The battery of our small quadcopter must not rattle in its bay, and it needs room to swell as it ages. At its largest the cell is 42 × 20.5 mm in plan, and it leaves a 0.7 mm gap under the bay's roof.

The roof is mostly open. Across its middle runs a flat bar 7 mm wide, between two windows that are each 16.1 mm wide across the craft; the bar has a 4 mm hole at its centre. Your part fills the gap there and has to stay put when the customer takes the cell out, which happens after every flight. It goes in from below, once, at final assembly. 30,000 a year.

Filling a gap that changes as the cell ages calls for a soft spring, and foam is the cheapest one. The pad is die cut from self-adhesive sheet and stuck to the roof, so it stays behind when the cell comes out.

It is 1 mm thick in a 0.7 mm gap. The largest cell squeezes it by 30%, enough to stop rattle, and it can still give way if the cell swells. A cell 0.3 mm thinner would only just touch it and could rattle. So the cell's least thickness has to be known before the foam is ordered: the sheet must be thicker than the gap over that cell.

In plan it is 6 × 16 mm. That keeps it 0.5 mm inside each edge of the 7 mm bar, so no foam hangs into the windows, and it covers the length between them. The adhesive bridges the 4 mm hole. The corners are rounded to 1 mm, because sharp ones would lift first.

The model, in build123d:

```python
"""Cell pad."""

import functools
from build123d import *

PAD_L, PAD_W, PAD_T = 6, 16, 1  # foam over the cell
FOAM_ROUND = 1


@functools.cache
def make_cell_pad():
    """Self-adhesive foam under the bay's roof. The largest cell squeezes it by 30%, so that it doesn't rattle and has room to swell"""
    with BuildPart() as pad:
        with BuildSketch():
            RectangleRounded(PAD_L, PAD_W, FOAM_ROUND)
        extrude(amount=PAD_T)
    return pad.part


result = make_cell_pad()
```
